A small stepper motor drives the piston of a burette through one pair of gears, at 4:1. This is the gear on the motor. Distances are from the motor's mounting face.
- Shaft: 5 mm across, 20 mm long, with a flat 2 mm from its axis over the outer 16 mm.
- Wheel: acetal, 80 teeth, module 0.5, pressure angle 20°, 25 mm from the shaft's axis. Its teeth lie from 11 to 16 mm.
- The motor goes in with this gear already fitted, through a 22 mm hole.
- Torque: 21 N mm in use, 95 N mm at most, in both directions; 6 turns a second.
- Slip on the shaft would falsify the dose.
- Dry, indoors, 4 to 40 °C. The yearly quantity is 2,000.

The ratio and the 25 mm spacing leave one answer: 20 teeth at module 0.5, 11 mm across the tips. That passes easily through the 22 mm hole.

I turn the blank from brass C360 and hob the teeth. Brass cuts cleanly at this size and holds a fine thread for a set screw. The teeth are 7 mm wide and overlap the 5 mm wheel by 1 mm at each side, so small errors in height don't matter. At 95 N mm the tooth force is 95 / 5 = 19 N, and the stress at the tooth's root 19 / (5 x 0.5 x 0.32) = 24 MPa, which is little for brass.

A hub 5 mm long sits on the motor's side. An M2.5 set screw in it bears on the shaft's flat, so the gear can't slip. The hub is 8.5 mm across, just under the teeth's root of 8.75 mm, so the hob runs out over it without cutting it.

The part in CadQuery (millimetres):

```python
"""Pinion. It slides onto the motor's shaft, and a set screw in its hub bears on the flat.

z = 0 is the teeth's end away from the motor, 17 mm from the motor's mounting face; z runs toward the motor.
"""

from math import acos, cos, degrees, pi, radians, sin, tan
import cadquery as cq

MODULE = 0.5
PINION_Z = 20
BACKLASH = 0.05
PINION_W = 7
SHAFT_D = 5
HUB_D, HUB_L, SET_SCREW = 8.5, 5, (2.5, 3)


def polar(r, angle):
    return r * cos(radians(angle)), r * sin(radians(angle))


def gear(teeth):
    """Involute teeth of 20 degrees, one of them on +x."""
    pitch = MODULE * teeth / 2
    base, root, tip = pitch * cos(radians(20)), pitch - 1.25 * MODULE, pitch + MODULE
    involute = lambda r: tan(acos(base / r)) - acos(base / r)
    half = lambda r: degrees((pi * MODULE / 2 - BACKLASH) / (2 * pitch) + involute(pitch) - involute(max(r, base)))
    start = max(base, root)
    step = 360 / teeth
    wheel = cq.Workplane("XY").moveTo(*polar(root, -half(root)))
    for i in range(teeth):
        a = i * step
        wheel = (
            wheel.lineTo(*polar(start, a - half(start)))
            .threePointArc(polar(pitch, a - half(pitch)), polar(tip, a - half(tip)))
            .lineTo(*polar(tip, a + half(tip)))
            .threePointArc(polar(pitch, a + half(pitch)), polar(start, a + half(start)))
            .lineTo(*polar(root, a + half(root)))
            .threePointArc(polar(root, a + step / 2), polar(root, a + step - half(root)))
        )
    return wheel.close()


set_screw = (
    cq.Workplane("YZ", origin=(0, 0, PINION_W + HUB_L / 2))
    .circle(SET_SCREW[0] / 2)
    .extrude(HUB_D)
)

pinion = (
    gear(PINION_Z)
    .extrude(PINION_W)
    .faces(">Z")
    .workplane(origin=(0, 0, PINION_W))
    .circle(HUB_D / 2)
    .extrude(HUB_L)
    .faces(">Z")
    .workplane(origin=(0, 0, PINION_W + HUB_L))
    .hole(SHAFT_D)
    .cut(set_screw)
)

result = pinion
```
